Two taper roller bearings, 100 × 165 × 52, carry the upper end of a robot's drive link on a Ø99.97 pin. Design the ring between their inner rings, which sets the preload.

The outer rings sit against shoulders 16 apart, and the inner rings' facing ends are nominally level with those shoulders. Each housing and bearing pair differs by some hundredths, so the ring must be matched to its own pair. The inner rings' end faces reach from the bore to about Ø115. The housing between the shoulders is bored to 148, and grease enters there from the rim.

Screws clamp both inner rings and this part endwise with up to 180 kN. It does not turn on the pin. It goes in before the pin does, centred by a dummy. 12 a year.

Preload depends on this ring's length, so it must be hard to squash and easy to grind. I turn it from tempered 42CrMo4 tube to 16.3 mm, then grind one face to the length that its own pair of bearings asks, nominally the 16 mm of the model. The 0.3 mm of stock also serves pairs that ask for a little more than 16. Fixed lengths from stock would not follow the scatter between housings.

The outside is 112, just within the inner rings' 115 faces, so it presses on the rings and stays clear of cages and rollers. The bore is 100.2, which slides over the pin. With the edges chamfered, that leaves 1,300 mm² of face, and 180 kN of clamping gives 138 MPa, far below yield.

Between the ring and the 148 bore there are 18 mm all round for grease to reach both bearings. It is oiled, not plated, since a coating would change the ground length.

The model, in CadQuery:

```python
"""Link spacer."""

import cadquery as cq

LEAD_IN = 1  # chamfer at the mouth of each seat and the end of each shaft

# taper roller bearing 33120
bore = 100
width = 52
cone = 52  # B of ISO 355: the width of a taper bearing's inner ring
recess = width - cone  # how far a taper bearing's inner ring stands back from the back of its outer ring

# the link's eye: a boss with a seal and a taper bearing in a seat from each side
half = 75
seat = 67
between = 2 * (half - seat)  # from one seat's floor to the other


def spacer_shape(bore, d, between, recess):
    """between: the seats' floors. It is ground to the length that gives its own pair of bearings their preload; a dummy pin centres it until the real one pushes that out."""
    long = between + 2 * recess
    return (
        cq.Workplane("XY")
        .circle(d / 2)
        .circle((bore + 0.2) / 2)
        .extrude(long)
        .faces("|Z")
        .edges()
        .chamfer(LEAD_IN)
    )


result = spacer_shape(bore, 112, between, recess)
```
